This part joins a bought tyre to a wheel gearbox in a driverless hospital vehicle, 150 a year. Measure from the tyre's middle plane, x = 0, with +x toward the free side.

The tyre is polyurethane on a steel band, 50 mm wide with a 170 mm bore. The gearbox's output face is at x = 14. It has a 31.96 mm spigot standing 6 mm proud and eight M6 threads, 12 deep, on a 50 mm circle. Behind that face the gearbox body is 84 mm across, and its fixing screws reach 108 mm across at x = -22. A cover limits the part to between x = -31 and x = 34, screw heads included.

The wheel carries 4.2 kN and sees 185 N m at peak, in both directions. Turning on the spot drags the tyre sideways, and it must not creep off. Floors are wet.

The gearbox has to sit inside the wheel, so the hub is a deep cup turned from C45 and zinc-plated. An 11 mm web rests on the output face, centred by a 32 mm bore. Eight M6 x 20 screws then have 9 mm of thread. At 10 kN each and a friction of 0.12 they hold 8 x 10,000 x 0.12 x 0.025 = 240 N m, above the 185.

The cup's 152 mm bore clears the gearbox screws by 22 mm and leaves a 9 mm rim. The tyre's band is pressed over a knurled 170.1 mm seat, up to a lip 174 mm across. On the free side four M6 threads on a 158 mm circle take 18 mm washers, which reach 3 mm over the band. So the tyre is held both ways.

The seat is turned first; the pocket and pilot are then bored while the hub is held on it, so the tyre runs true.

CAD program (FreeCAD, mm):

```python
"""Drive hub, drawn about z: z here is the brief's x, with the free side up. The tyre's steel band is pressed over a straight knurl up to the lip, and four washers keep it there. The knurl is drawn smooth"""

import math
import FreeCAD as App
import Part
from FreeCAD import Vector

WHEEL_W = 50
HUB_D = 170.1
HUB_LIP = (174, 3)
HUB_BORE = 152
HUB_WEB = 11
HUB_PILOT = 32
HUB_PCD = 50
KEEPER_PCD = 158
PITCH = {3: 0.5, 4: 0.7, 5: 0.8, 6: 1, 8: 1.25, 10: 1.5, 12: 1.75}
TAP_DRILL = {3: 2.5, 4: 3.3, 5: 4.2, 6: 5, 8: 6.8, 10: 8.5}


def polar(r, angle):
    return (r * math.cos(math.radians(angle)), r * math.sin(math.radians(angle)))


def circle_of(pcd, count, start=0):
    return [polar(pcd / 2, start + 360 * k / count) for k in range(count)]


def holes(shape, z, points, d, depth):
    """Holes that start at height z and go down."""
    return shape.cut([Part.makeCylinder(d / 2, depth, Vector(x, y, z - depth)) for x, y in points])


def blind_threads(shape, z, points, d, depth):
    shape = holes(shape, z, points, d, depth)
    return holes(shape, z, points, TAP_DRILL[d], depth + 3 * PITCH[d])


def half_section(points):
    """The (radius, z) outline of a turned piece."""
    corners = [Vector(x, 0, z) for x, z in points]
    return Part.Face(Part.makePolygon(corners + corners[:1]))


r, half, pilot, lip, back = HUB_D / 2, WHEEL_W / 2, HUB_PILOT / 2, HUB_LIP[0] / 2, -WHEEL_W / 2 - HUB_LIP[1]
hub = half_section([(pilot, half), (r - 1, half), (r, half - 1), (r, -half), (lip, -half), (lip, back), (HUB_BORE / 2, back),
                    (HUB_BORE / 2, half - HUB_WEB), (pilot + 0.6, half - HUB_WEB), (pilot, half - HUB_WEB + 0.6)]
                   ).revolve(Vector(0, 0, 0), Vector(0, 0, 1), 360)
hub = holes(hub, half, circle_of(HUB_PCD, 8), 6.6, HUB_WEB)
hub = blind_threads(hub, half, circle_of(KEEPER_PCD, 4, 45), 6, 8)

result = hub
Part.show(result)
```
